Players grip this to slide and twist a rod of a tabletop football game. The rod is an 8 mm steel tube; it enters 68 mm deep and has a 2.4 mm cross hole through both walls, 8 mm inside the handle's mouth. A pan head tapping screw, 2.9 × 16 mm with a 5.5 mm head and a flat end, is at hand for that hole. The grip must take 2 Nm of twist and a 90 N pull, suit the hands of six-year-olds and adults, and leave no screw tip to touch. Yearly need is 300,000, and cost counts.

One PP moulding, parted along its axis, is the cheapest way to get grip, collar and socket together. It is 73 mm long, with a 21.5 mm barrel and a 25 mm collar at the mouth that stops the hand.

A solid barrel would sink as it cools. Twelve lengthwise slots core it into fins about 2 mm thick, and with four ring grooves they give the fingers hold.

The socket needs draft to release its 68 mm core, which would leave the rod loose at the mouth. Four straight ribs guide the rod instead, and the last 6 mm grip it at 7.95 mm.

The screw crosses the 16 mm neck from a flat seat 8.5 mm off the axis. Its length may vary by 0.8 mm either way, so the longest ends 8.3 mm off the axis and would stand 0.3 mm out of a plain neck. A pad on the far side, 9 mm off the axis, keeps that end 0.7 mm inside. At 2 Nm, each end of the screw presses with about 160 N, or 14 MPa under the head. The shorter tip side is loaded higher and has to be tested.

CAD program (FreeCAD, mm):

```python
"""Handle. Collar, neck and barrel, with the mouth at z = 0. The screw enters from -x, and passes through the neck and both walls of the rod."""

from math import radians, tan

import FreeCAD as App
import Part
from FreeCAD import Vector

TIGHT = 0.1
SLIP = 0.2
DRAFT = 1
ROD_D = 8
HANDLE_L, GRIP_D, GRIP_Z, GRIP_END_R = 73, 21.5, 26, 8
COLLAR_D, COLLAR_T, NECK_D, NECK_L = 25, 2.5, 16, 16
RINGS, RING_Z, RING_PITCH, RING_W, RING_DEPTH = 4, 28, 11.5, 2.4, 1
SLOTS = [(2, 1.8, 6.2), (6, 1.8, 2.6), (10, 2.8, 4)]  # y, width, floor: they leave fins, and a row of pads above and below
SPOT_Z, SPOT_R = 8, 8.5  # the screw's seat on the neck
TIP_R = 9  # a pad on the far side covers the end of the longest screw, 8.3 off the axis
SOCKET_L, SOCKET_SEAT, GUIDES, GUIDE_R = 68, 6, 4, 1.5  # the rod runs between straight ribs into a tight seat at the socket's floor
PAD_D = 6.5
TAPPING_CLEAR = 3.1
PLASTIC_PILOT = 2.3
EDGE_R = 0.8

ORIGIN = Vector(0, 0, 0)
X, Y, Z = Vector(1, 0, 0), Vector(0, 1, 0), Vector(0, 0, 1)


def drafted(diameter, start, end, angle):
    """A round pin along z that has this diameter at start, and narrows toward end."""
    length = abs(end - start)
    end_radius = diameter / 2 - length * tan(radians(angle))
    return Part.makeCone(diameter / 2, end_radius, length, Vector(0, 0, start), Vector(0, 0, end - start))


def across(pin):
    """Lay a pin along the screw's axis, with its +z toward -x."""
    return pin.rotated(ORIGIN, Y, -90).translated(Vector(0, 0, SPOT_Z))


def tangent_arc(start, tangent, end):
    """An arc that leaves start along the unit vector tangent."""
    chord = end - start
    bisector = tangent + chord * (1 / chord.Length)
    middle = start + bisector * (chord.Length / bisector.Length**2)
    return Part.Arc(start, middle, end).toShape()


def turned(edges):
    """Revolve a closed profile about z."""
    return Part.Face(Part.Wire(edges)).revolve(ORIGIN, Z, 360)


def handle_socket():
    guide = Part.makeCylinder(GUIDE_R, SOCKET_L, Vector((ROD_D + TIGHT) / 2 + GUIDE_R, 0, COLLAR_T))
    guides = [guide.rotated(ORIGIN, Z, k * 360 / GUIDES) for k in range(GUIDES)]
    seat = Part.makeCylinder((ROD_D - TIGHT / 2) / 2, SOCKET_L)
    return drafted(ROD_D + SLIP, SOCKET_L - SOCKET_SEAT, -NECK_L, -DRAFT / 2).cut(guides).fuse(seat)


r, lean = GRIP_D / 2, COLLAR_D / 2 * tan(radians(2 * DRAFT))
end_top = Vector(0, r - GRIP_END_R, HANDLE_L)
end_side = Vector(0, r, HANDLE_L - GRIP_END_R)
grip_bottom = Vector(0, r, GRIP_Z)
neck_top = Vector(0, NECK_D / 2, NECK_L)
handle = turned(
    Part.makePolygon([ORIGIN, Vector(0, 0, HANDLE_L), end_top]).Edges
    + [
        tangent_arc(end_top, Y, end_side),
        Part.LineSegment(end_side, grip_bottom).toShape(),
        tangent_arc(grip_bottom, -Z, neck_top),
    ]
    + Part.makePolygon([
        neck_top,
        Vector(0, NECK_D / 2, COLLAR_T + lean),
        Vector(0, COLLAR_D / 2, COLLAR_T),
        Vector(0, COLLAR_D / 2, lean),
        ORIGIN,
    ]).Edges
)
rims = [
    e for e in handle.Edges
    if isinstance(e.Curve, Part.Circle) and abs(e.Curve.Radius - COLLAR_D / 2) < 1e-3
]
handle = handle.makeFillet(EDGE_R, rims)

for k in range(RINGS):
    z = RING_Z + k * RING_PITCH
    ring = turned(
        Part.makePolygon([
            Vector(0, r - RING_DEPTH, z),
            Vector(0, r + RING_DEPTH, z - RING_W),
            Vector(0, r + RING_DEPTH, z + RING_W),
            Vector(0, r - RING_DEPTH, z),
        ]).Edges
    )
    handle = handle.cut(ring)

slots = []
for y, width, floor in SLOTS:
    outline = Part.makePolygon([
        Vector(floor, y + width / 2, NECK_L),
        Vector(floor, y - width / 2, NECK_L),
        Vector(floor + r, y - width / 2 - SLIP, NECK_L),
        Vector(floor + r, y + width / 2 + SLIP, NECK_L),
        Vector(floor, y + width / 2, NECK_L),
    ])
    slots.append(Part.Face(outline).extrude(Vector(0, 0, HANDLE_L)))
slots += [slot.mirror(ORIGIN, Y) for slot in slots]
slots += [slot.mirror(ORIGIN, X) for slot in slots]
handle = handle.cut(slots)

for start in (SPOT_R, -TIP_R):
    handle = handle.fuse(across(drafted(PAD_D, start, 0, -DRAFT)))
for diameter, end in ((TAPPING_CLEAR, NECK_D), (PLASTIC_PILOT, -NECK_D)):
    handle = handle.cut(across(drafted(diameter, 0, end, -DRAFT / 2)))
handle = handle.cut(handle_socket())

result = handle.removeSplitter()
Part.show(result)
```
